- Ties the front and rear battery housings of a unicycle together behind their seam and anchors the pedal's hanger. Datum: the seam at the housings' lower edge, x fore and aft, z up.
- Housing walls: 2.2 mm thick, with upright ribs on the inside at x = ±35.1.
- Hanger screws, M6: wall holes at x = ±9, z = 0, 13, 26, 52, 65 and 78. Four are used at a time, 52 mm apart in height; they reach 7.8 mm past the wall.
- Housing screws, countersunk M4: x = ±30, z = −4 and 177.
- Room: z = −14 to 200. A moving suspension foot passes 9.8 mm behind the wall's inner face.
- Load: 1,500 N on the pedal, 94 mm out from the wall. The upper two screws pull 59 mm above the hanger's lower edge.
- Wet and dirty; 3,000 a year.

A 2.2 mm wall cannot hold a pedal's threads, so the threads go in a plate behind it. The moment is 1,500 × 94 = 141 N·m. Over 59 mm that pulls 2.4 kN, or 1.2 kN on each upper screw.

In 8 mm of 6061-T6 the M6 threads see about 16 MPa of shear. The same 8 mm leaves 1.8 mm for the passing foot, so a thicker plate would gain little and risk contact.

All twelve M6 holes are tapped, which gives three pedal heights without another part. At 69.5 mm wide the rail fits between the ribs, and at 200 mm long it reaches both rows of housing screws. A window of 45.5 × 80 mm above the hanger's holes saves nearly 80 g.

It is flat, so it is laser-cut, then drilled and tapped in a jig, tumbled and anodised.

The model, in OpenSCAD:

```openscad
// Hanger rail; z = 0 is its lower end, 13 mm below the housings' lower edge.

$fn = 96;
eps = 0.01;

RAIL_SCREWS = [[30, 177], [30, -4]];
HANGER_X = 9;
HANGER_STEP = 13;
HANGER_SPAN = 52;
HANGER_HOLES = [for (z = [0, HANGER_SPAN], k = [0:2]) [HANGER_X, z + k * HANGER_STEP]];  // three pedal heights
HEAD_ROOM = 5;  // threads behind the thin wall are chamfered to clear the countersunk heads
RAIL_W = 69.5;
RAIL_T = 8;
RAIL_L = 200;
RAIL_Z = -13;

// Places of holes on the +x side, and their mirror images.
function both(half) = concat(half, [for (p = half) [-p[0], p[1]]]);

// The outline of a block with rounded corners.
module block(width, bottom, top, radius) {
    offset(r = radius)
        offset(delta = -radius)
            translate([-width / 2, bottom])
                square([width, top - bottom]);
}

// A hole through the rail, down from z = 0.
module hole(d) {
    translate([0, 0, -RAIL_T - eps])
        cylinder(d = d, h = RAIL_T + 2 * eps);
}

// A hole with a 90 degree countersink at z = 0.
module csk_hole(d, csk_d) {
    hole(d);
    translate([0, 0, -csk_d / 2])
        cylinder(r1 = 0, r2 = csk_d / 2 + eps, h = csk_d / 2 + eps);
}

module rail() {
    translate([0, 0, -RAIL_T])
        linear_extrude(RAIL_T)
            difference() {
                block(RAIL_W, 0, RAIL_L, 2);
                block(RAIL_W - 24, 105, RAIL_L - 15, 10);
            }
}

rotate([90, 0, 0])
    difference() {
        rail();
        for (p = both(RAIL_SCREWS))
            translate([p[0], p[1] - RAIL_Z, 0])
                csk_hole(4, HEAD_ROOM);
        for (p = both(HANGER_HOLES))
            translate([p[0], p[1] - RAIL_Z, 0])
                hole(6);
    }
```
